Two flat levers in a clockwork automaton, each 0.8 mm thick with a 1.55 mm hole, need a finger that stands square to them and works at another level, 600 a year in all. Measured from the lever face on the finger's side, one pushes the end of a sliding rod, 3.2 mm in diameter, whose axis is 6.9 mm away, with up to 0.8 N; the other brakes a spinning brass hub, 4 mm in diameter, whose axis is 6.7 mm away, with 0.9 N. Both contacts rub on the finger's side, which must work at a radius of 0.75 mm, and 14 mm is free beyond the lever.

The two heights differ by only 0.2 mm, so one finger serves both levers. It is turned from free-cutting steel, which gives a smooth round side for the rubbing contacts.

A seat of 1.5 mm and 0.8 long fills the lever's thickness and leaves the 1.55 hole a fine gap for solder. A collar, 2.6 mm in diameter and 0.6 thick, sets the finger square against the lever's face.

The working part is 1.5 mm in diameter and 9.6 long. It ends 10.2 mm from the lever, so it passes the far side of the rod (8.5) and of the hub (8.7).

The brake gives the larger load: 0.9 × 6.1 = 5.5 N mm at the collar, or 17 MPa, and a deflection near 0.001 mm.

The model, in FreeCAD:

```python
"""Lever finger. It points to +z from the seat's end, z = 0, at the lever's far face. The face on the finger's side, from which the heights are measured, is at z = 0.8."""

import FreeCAD as App
import Part
from FreeCAD import Vector

LEVER_FINGER = [(1.5, 0.8), (2.6, 0.6), (1.5, 9.6)]


def shaft_profile(steps, edge=0.1):
    """(radius, z) of a turned piece, with a lead-in at each end and shoulder."""
    points, z, radii = [], 0, [0, *(d / 2 for d, _ in steps), 0]
    for before, (d, length), after in zip(radii, steps, radii[2:]):
        r = d / 2
        points += [(r - edge, z), (r, z + edge)] if r - before > edge + 0.13 else [(r, z)]
        z += length
        points += [(r, z - edge), (r - edge, z)] if r - after > edge + 0.13 else [(r, z)]
    return points


def lathe_section(points):
    outline = [(0, points[0][1]), *points, (0, points[-1][1]), (0, points[0][1])]
    return Part.Face(Part.makePolygon([Vector(r, 0, z) for r, z in outline]))


steps = LEVER_FINGER

part = lathe_section(shaft_profile(steps)).revolve(Vector(0, 0, 0), Vector(0, 0, 1), 360)

result = part
Part.show(result)
```
